The upper front rail of a 20-foot pump container also carries a hose jib that leans out over the truck's cab.

- It joins two corner castings, 178 mm long and 118 mm high, whose inner faces are 2,114 mm apart. It must stay within their length and height. The front wall's sheets are welded under it.
- The jib's foot plate is 130 mm wide and 80 mm high. Its middle is 990 mm from the rail's middle, toward the truck's right. Four M8 screws hold it, 96 mm apart across and 48 mm apart in height.
- A pressure hose passes through the rail at the middle of that plate, in a bought rubber sleeve made for a 40 mm hole and 150 mm long.
- Jib and hose, with road shocks, bend the plate's joint with 600 N m.
- The screws can be reached from outside only.
- Outdoors, painted; five a year.

The rail has to span 2,114 mm, take screws from outside and let a hose through. A box section does all three: S355, 150 x 100 mm with an 8 mm wall, sawn to length and welded between the castings.

The 150 mm depth matches the sleeve, so rubber lines the hole from face to face and the hose never touches a cut edge. The 40 mm hole goes through both walls.

The inside can't be reached for nuts, so the four M8 holes are tapped in the outer wall. Its 8 mm give a thread one diameter long. The jib's 600 N m over 48 mm and two screws is 6.3 kN a screw, which an M8 carries easily. At 100 mm high the rail also stays inside the 118 mm castings.

CAD program (OpenSCAD, mm):

```openscad
// Jib rail, about its middle: z runs along it toward the truck's right, +x is its outer face, +y is up.

$fn = 96;

BOX_W = 2438;
CASTING = [162, 178, 118];
BOX_SPAN = BOX_W - 2 * CASTING[0];  // between the corner posts
END_RAIL = [150, 100, 8, 16];
JIB_X = -990;
JIB_HOLES = [96, 48];
JIB_WAY = 40;

thread = 8;

module oblong(w, h, r) {
    offset(r = r)
        square([w - 2 * r, h - 2 * r], center = true);
}

module box_section(w, h, wall, r) {
    difference() {
        oblong(w, h, r);
        oblong(w - 2 * wall, h - 2 * wall, r - wall);
    }
}

module jib_rail_holes() {
    for (y = [-1, 1] * JIB_HOLES[1] / 2, z = [-1, 1] * JIB_HOLES[0] / 2)
        translate([0, y, z - JIB_X])
            rotate([0, 90, 0])
                cylinder(d = thread, h = END_RAIL[0]);
}

difference() {
    linear_extrude(height = BOX_SPAN, center = true)
        box_section(END_RAIL[0], END_RAIL[1], END_RAIL[2], END_RAIL[3]);

    jib_rail_holes();

    translate([0, 0, -JIB_X])
        rotate([0, 90, 0])
            cylinder(d = JIB_WAY, h = 2 * END_RAIL[0], center = true);
}
```
